Shaft from the crown gear to the propeller of a toy quadcopter's rotor. Heights run along the rotor axis from the motor's axis, in mm.

- Gear: bore 2.45, from 1.6 to 6.4; pressed on.
- Two brass bushes, bore 2.55, at 6.5 to 8.7 and 17.8 to 20.0.
- Propeller: underside at 20.6. Its hole is 2.55 across and 4 deep, with two flats 2.15 apart over its inner 3.1. Above lies a 0.8 web with a 1.6 hole on the axis. A parent must be able to take the propeller off with a screwdriver.
- A fixed, greased pip, 2.2 across, ends at 0.7. It is the inward stop, and 0.15 of play must remain.
- Torque is 6.5 mN m at full throttle and half charge, and about 8 mN m when a rotor is blocked. Lift is 0.6 N, outward on some rotors and inward on others. Up to 8,000 rpm.
- Indoor and garden use, sometimes damp.
- 400,000 a year.

The bushes call for a 2.5 mm shaft, and torque hardly loads it. Even the drilled tip, taken as a tube of 2.1 by 1.4 mm, bears only 16 x 8 x 2.1 / (π x (2.1⁴ - 1.4⁴)) = 5.5 MPa. Damp and volume settle the rest: stainless 304 wire, headed, with the flats formed in the same die.

The head is 3.8 mm across and 0.75 mm thick. It sits under the gear, so outward lift doesn't rely on the press fit alone. Its flat end at 0.85 mm runs on the pip when the lift is inward, with the 0.15 mm of play asked for.

The tip ends at 24.6 mm, level with the bottom of the propeller's hole. Two flats, 2.1 mm apart and 3.4 mm long, drive the hub with 0.05 mm of play, so it slides on by hand.

For the holding screw I drill the end and tap it M1.4, 3.8 mm deep. That leaves (2.1 - 1.4) / 2 = 0.35 mm of wall at the flats, so a larger thread would be unwise.

The model, in CadQuery:

```python
"""Rotor shaft. It is knurled under the gear, but the knurl isn't drawn. Two flats at the tip drive the propeller, and a screw holds it against the end face."""

import cadquery as cq

TOWER_Z = 19.6
GEAR_HUB_Z = 1.6
SHAFT_D, SHAFT_HEAD_D, SHAFT_HEAD_H, SHAFT_TIP_L, FLAT_L, FLAT_DEPTH = 2.5, 3.8, 0.75, 4, 3.4, 0.2
HUB_SCREW_D = 1.4
HUB_SCREW_PITCH = 0.3
TAP_DEPTH = 3.8
TAP_DRILL_DEPTH = 4.6
FLANGE_T = 0.4
HUB_GAP = 0.6
HUB_Z = TOWER_Z + FLANGE_T + HUB_GAP


def shaft_profile():
    """(radius, z) of the headed shaft, from its head to its tip."""
    head, tip = GEAR_HUB_Z - SHAFT_HEAD_H, HUB_Z + SHAFT_TIP_L
    return [(0, head), (SHAFT_HEAD_D / 2 - 0.2, head), (SHAFT_HEAD_D / 2, head + 0.2), (SHAFT_HEAD_D / 2, GEAR_HUB_Z), (SHAFT_D / 2, GEAR_HUB_Z), (SHAFT_D / 2, tip - 0.15),
            (SHAFT_D / 2 - 0.15, tip), (0, tip)]


tip = HUB_Z + SHAFT_TIP_L
flats = (
    cq.Workplane("XY", origin=(0, 0, tip))
    .rarray(SHAFT_D - 2 * FLAT_DEPTH + 1, 1, 2, 1)
    .rect(1, SHAFT_D)
    .extrude(-FLAT_L)
)
shaft = (
    cq.Workplane("XZ")
    .polyline(shaft_profile())
    .close()
    .revolve(360, (0, 0, 0), (0, 1, 0))
    .cut(flats)
    .faces(">Z")
    .workplane(origin=(0, 0, tip))
    .hole(HUB_SCREW_D, TAP_DEPTH)
    .faces(">Z")
    .workplane(origin=(0, 0, tip))
    .hole(HUB_SCREW_D - HUB_SCREW_PITCH, TAP_DRILL_DEPTH)
)

result = shaft
```
